An engraving head rests on a carrier and must be free to rise 3 mm from it. I need the post that limits this float and holds the spring that presses the head down. z is 0 on the carrier's top face.

The carrier is 8 mm thick with a 5.1 mm hole, and an M5 nut, 6.2 mm high, goes underneath. The head is 60 mm high with an 8.2 mm hole for the post. A retaining clip for a 5 mm groove, 0.7 thick, stops it. The spring stands on the head round the post, bore 12 mm. Its adjuster, a nut M6 x 1 and 10 mm long, must run with its lower end between z 69 and 75, and no further; a clip for a 4 mm groove is available for the top.

An M4 thumb screw in the head can clamp on the post at z 30. The spring pulls with up to 11 N. Space ends at z 94. Oil and chips are usual. 300 a year.

Everything sits on one axis, so this is a turned piece. Bright 303 bar of 7.938 mm fits the head's hole with 0.13 mm all round, and its surface can stay as bought. Only the ends and grooves are cut. Stainless won't rust tight in the head.

The M5 stud is 16 mm long, enough for carrier and nut, and its shoulder seats on the carrier. The clip groove at z 63 gives the 3 mm of float. At z 69 the post steps down to the M6 thread, and that step stops the adjuster on its way down. A 4 mm groove at z 85 takes the clip that stops its top end. Both limits are thus metal stops that nobody has to set.

A relief 1.6 mm wide lets the thread run out before the step. A 1 mm slot in the top holds the post while the nut is tightened. The smallest section, 4 mm across, sees at most 11 N of pull: under 1 MPa. Holding the slot loads it far more. An M5 nut 6.2 mm high is a self-locking one, whose drag can reach 1.6 N m when new: 16 x 1600 / (3.14 x 4³) = 127 MPa in shear. Even soft 303 yields only at about 140 MPa in shear, and drawn bar higher, so the neck holds, but with little to spare. The slot may thus take the nut's drag, not its full tightening torque; once the shoulder is seated, its friction takes most of the rest.

The model, in build123d:

```python
"""Float post. Goes through the nut carrier, with a nut below. The lower clip ends the float; the adjuster runs between the shoulder and the upper clip."""

from functools import cache
from build123d import *

SLIDE_H = 60
FLOAT = 3
POST_D = 7.938
POST_STUD = 16
POST_RELIEF = 1.6
SPRING_L = 13
ADJUSTER_H = 8
ADJUSTER_SPIGOT = 2
ADJUST_UP = 4
ADJUST_DOWN = 2
POST_SHOULDER, POST_GROOVE = SLIDE_H + SPRING_L - ADJUSTER_SPIGOT - ADJUST_DOWN, SLIDE_H + SPRING_L + ADJUSTER_H + ADJUST_UP
POST_TOP, GROOVE_W = POST_GROOVE + 4, 0.8


def rod(d, z0, z1, mode=Mode.ADD):
    with Locations((0, 0, (z0 + z1) / 2)):
        Cylinder(d / 2, abs(z1 - z0), mode=mode)


def brick(xs, ys, zs, mode=Mode.ADD):
    with Locations(tuple(sum(span) / 2 for span in (xs, ys, zs))):
        Box(*(abs(b - a) for a, b in (xs, ys, zs)), mode=mode)


def outline(corners, plane=Plane.XY):
    """A sketch through corners (x, y) or (x, y, radius)."""
    turn = sum(a[0] * b[1] - a[1] * b[0] for a, b in zip(corners, corners[1:] + corners[:1]))
    with BuildSketch(plane) as sketch:
        Polygon(*[c[:2] for c in corners[:: 1 if turn > 0 else -1]], align=None)
        for x, y, radius in (c for c in corners if len(c) > 2):
            fillet(sketch.vertices().sort_by_distance((x, y, 0))[0], radius)
    return sketch.sketch


def turned(profile):
    """Revolves corners (diameter, z) about z."""
    revolve(outline([(d / 2, z) for d, z in profile], Plane.XZ), Axis.Z)


@cache
def ring(bore, outside, high, z=0):
    with BuildPart() as part:
        rod(outside, z, z + high)
        if bore:
            rod(bore, z, z + high, Mode.SUBTRACT)
    return part.part


groove = SLIDE_H + FLOAT
with BuildPart() as post:
    turned([(0, -POST_STUD), (4, -POST_STUD), (5, 0.5 - POST_STUD), (5, 0), (POST_D, 0), (POST_D, POST_SHOULDER), (6, POST_SHOULDER), (6, POST_TOP - 0.6), (4.8, POST_TOP), (0, POST_TOP)])
    for d, z, wide in ((5, groove, GROOVE_W), (4.6, POST_SHOULDER, POST_RELIEF), (4, POST_GROOVE, GROOVE_W)):
        add(ring(d, POST_D + 1, wide, z), mode=Mode.SUBTRACT)
    brick((-0.5, 0.5), (-POST_D, POST_D), (POST_TOP - 1.5, POST_TOP), Mode.SUBTRACT)

result = post.part
```
